We need the seal under a robot's pedestal, between the iron casting and a flat steel closing plate. Coolant collects on the table, and the inside must stay dry to IP65.

Datum is the pedestal's vertical axis, with y to the back. The sealing face lies in a recess 6 mm deep. The recess wall is a 164 mm circle joined to a box 128 mm wide that ends at y = 130, with 10.5 mm corners. The opening inside it is a 146 mm circle joined to a box 107 mm wide that ends at y = 124, with 6 mm corners.

Eight M4 screws pass through: at x = ±77, y = 0; ±38.5, −66.7; ±58.5, 66; and ±58.5, 112. The plate is 2 mm thick and the screw heads 2.2 mm high. Nothing may stand out of the recess. 400 a year.

The recess leaves 6 − 2 − 2.2 = 1.8 mm for the seal. I take 1 mm nitrile sheet, which stands coolant and oil, and squeeze it to 0.8 mm.

The outline follows the recess wall 0.5 mm inside it, so the gasket drops in and locates itself. The inner edge follows the opening exactly, but for a tongue in the middle of the back, and uses all of the face. That gives a band 8.5 mm wide round the column, 10 mm along the sides and 5.5 mm at the back.

The screw holes are 4.5 mm. On the round part they leave 1.75 mm of rubber on the inside and 2.25 mm on the outside. These are the narrowest places, so the holes can't grow much.

With only the eight screws listed, the gasket won't seal at the back, and can't be trusted round the column. The two rear screws are 117 mm apart, and the 2 mm plate is too weak to press the rubber between them. Squeezing nitrile by a fifth takes about 1 MPa, or 5.5 N per mm of the back band. Under that a 30 mm strip of the plate, even clamped at both ends, bows 5.5 × 117⁴ / (384 × 210,000 × 20) = 0.64 mm, and there is only 0.2 mm of squeeze to lose. Round the column those eight are up to 77 mm apart and the band is 8.5 mm wide, so the plate bows 8.5 × 77⁴ / (384 × 210,000 × 20) = 0.19 mm, which is nearly all of it. So I add a ninth M4 screw in the middle of the back, at x = 0, y = 124, and five more round the column: at x = 0, y = −77; ±66.7, −38.5; and ±66.7, 38.5. The same sum then gives a bow of 0.04 mm at the back, over 58.5 mm, and 0.01 mm round the column, over 40 mm.

The back band is too narrow for a screw hole, so the gasket has a tongue there, 12 mm wide and reaching in to y = 119. It leaves at least 2.75 mm of rubber round the hole. I ask the casting's designer for a lug of the same width and reach above it, and for the six tapped holes. The lug should be 12 mm high, as a blind M4 hole with 7 mm of thread is 9.7 mm deep with its drill point. I ask the plate's designer for the same six holes, 4.5 mm across.

It is laser-cut in one piece. A cutting die would be one more tool to pay for at 400 a year, and a ring made of strips would have joints that leak.

The part in CadQuery (millimetres):

```python
"""Bottom gasket."""

import math
import cadquery as cq

CLEAR = {3: 3.4, 4: 4.5, 5: 5.5, 6: 6.6, 8: 9, 12: 13.5}
GASKET = 1


def polar(d, angles):
    return [(d / 2 * math.cos(math.radians(a)), d / 2 * math.sin(math.radians(a))) for a in angles]


def mirrored(points):
    return [(way * u, v) for u, v in points for way in ((1, -1) if u else (1,))]


def panel(u0, u1, v0, v1, r=10.5):
    """A rectangle with round corners, as a sketch."""
    return cq.Sketch().push([((u0 + u1) / 2, (v0 + v1) / 2)]).rect(u1 - u0, v1 - v0).reset().vertices().fillet(r)


BOX_BACK = 131
COLUMN_ROOM = 146
BOX_ROOM = 53.5
BOTTOM_SCREWS = mirrored([(0, -77), *polar(154, (-60, -30, 0, 30)), (58.5, 66), (58.5, 112), (0, 124)])  # at most 60 apart, or the plate bows off the rubber
BOTTOM_LUG = panel(-6, 6, 119, 127, 2)  # the tongue that covers the casting's lug, round the screw in the middle of the back


def keyhole(d, half, back, r, neck=6):
    """The plan of the column and the box behind it."""
    # the neck's round touches the box's side at y and the column at (tx, ty)
    y = math.sqrt((d / 2 + neck) ** 2 - (half + neck) ** 2)
    share = (d / 2) / (d / 2 + neck)
    tx, ty = (half + neck) * share, y * share
    return (
        cq.Workplane("XY")
        .moveTo(half, y)
        .lineTo(half, back - r)
        .tangentArcPoint((half - r, back), relative=False)
        .lineTo(-half + r, back)
        .tangentArcPoint((-half, back - r), relative=False)
        .lineTo(-half, y)
        .tangentArcPoint((-tx, ty), relative=False)
        .threePointArc((0, -d / 2), (tx, ty))
        .tangentArcPoint((half, y), relative=False)
        .close()
    )


def bottom_outline():
    return keyhole(163, 63.5, BOX_BACK - 1.5, 10.5)


outline = bottom_outline()
screws = BOTTOM_SCREWS
hole = CLEAR[4]
opening = keyhole(COLUMN_ROOM, BOX_ROOM, BOX_BACK - 7, 6)
thickness = GASKET

result = (
    outline.extrude(thickness)
    .cut(opening.extrude(thickness))
    .union(cq.Workplane("XY").placeSketch(BOTTOM_LUG).extrude(thickness))
    .cut(cq.Workplane("XY").pushPoints(screws).circle(hole / 2).extrude(thickness))
)
```
